Under the delivery ledge of a small vibratory bowl, the side is open. Design a wall that closes it and stiffens the ledge, which overhangs the bowl's pot by 33 mm.

Heights count from the underside of the bowl. The ledge is flat, its underside is at 68 mm, and it reaches from the pot's outside, radius 87, to radius 120. Nothing may hang below zero, where the drive begins.

Springs leave along a straight outlet that starts at −90° and runs parallel to the 0° direction. They hang through slots in the ledge, down to 63.5 mm, and are 4.4 mm thick there. The inner file runs 90.25 mm from the axis and must get out past your wall. The outer file runs 114.75 mm from the axis. Both slots begin 15 mm along the outlet.

Two bowls in each cell, six cells a year; all of it shakes at 100 Hz.

A plain cylinder does both jobs. Its outside diameter is 228 mm, so it stands 6 mm in from the ledge's edge, which leaves room for a weld underneath. The outer file hangs clear of it from about 20 mm along the outlet. In the first 5 mm of that slot a spring may touch the wall, which is to be tested. It is 68 mm high and fills the height from the ledge to the bowl's underside.

The inner file of springs crosses this cylinder at about −53°. There the top edge is cut away from −66° to −26°, 8 mm deep. The springs reach 4.5 mm below the ledge, so they pass with 3.5 mm to spare. The rest of the circle stays whole and welded to the ledge from outside, except between −85° and −72°. There the outer slot runs along the wall, and a 2 mm bead would stand in the springs' way until about 29 mm along the outlet.

It is 2 mm stainless steel 304, which welds to the ledge, and weighs about 0.8 kg. The strip is laser cut with its notch, rolled and welded along one seam. The seam lies at 0°, outside the notch. It is powder coated after welding.

CAD program (CadQuery, mm):

```python
"""Bowl skirt."""

import cadquery as cq

LEDGE = 70
BOWL_T = 2
SKIRT_NOTCH = (-66, -26, 8)
SKIRT_D = 228


def flat_ring(bore, d, thickness):
    return cq.Workplane("XY").circle(d / 2).circle(bore / 2).extrude(thickness)


def rolled_ring(d, thickness, height):
    """Rolled from strip; the seam lies on +x."""
    return flat_ring(d - 2 * thickness, d, height)


def wall_notch(wall, start, end, z, height):
    """Cuts a rolled wall away between two angles."""
    sector = (
        cq.Workplane("XY")
        .cylinder(height, SKIRT_D, angle=abs(end - start), centered=(True, True, False))
        .rotate((0, 0, 0), (0, 0, 1), min(start, end))
        .translate((0, 0, z))
    )
    return wall.cut(sector)


start, end, depth = SKIRT_NOTCH
skirt = rolled_ring(SKIRT_D, BOWL_T, LEDGE - BOWL_T)
skirt = wall_notch(skirt, start, end, LEDGE - BOWL_T - depth, depth)

result = skirt
```
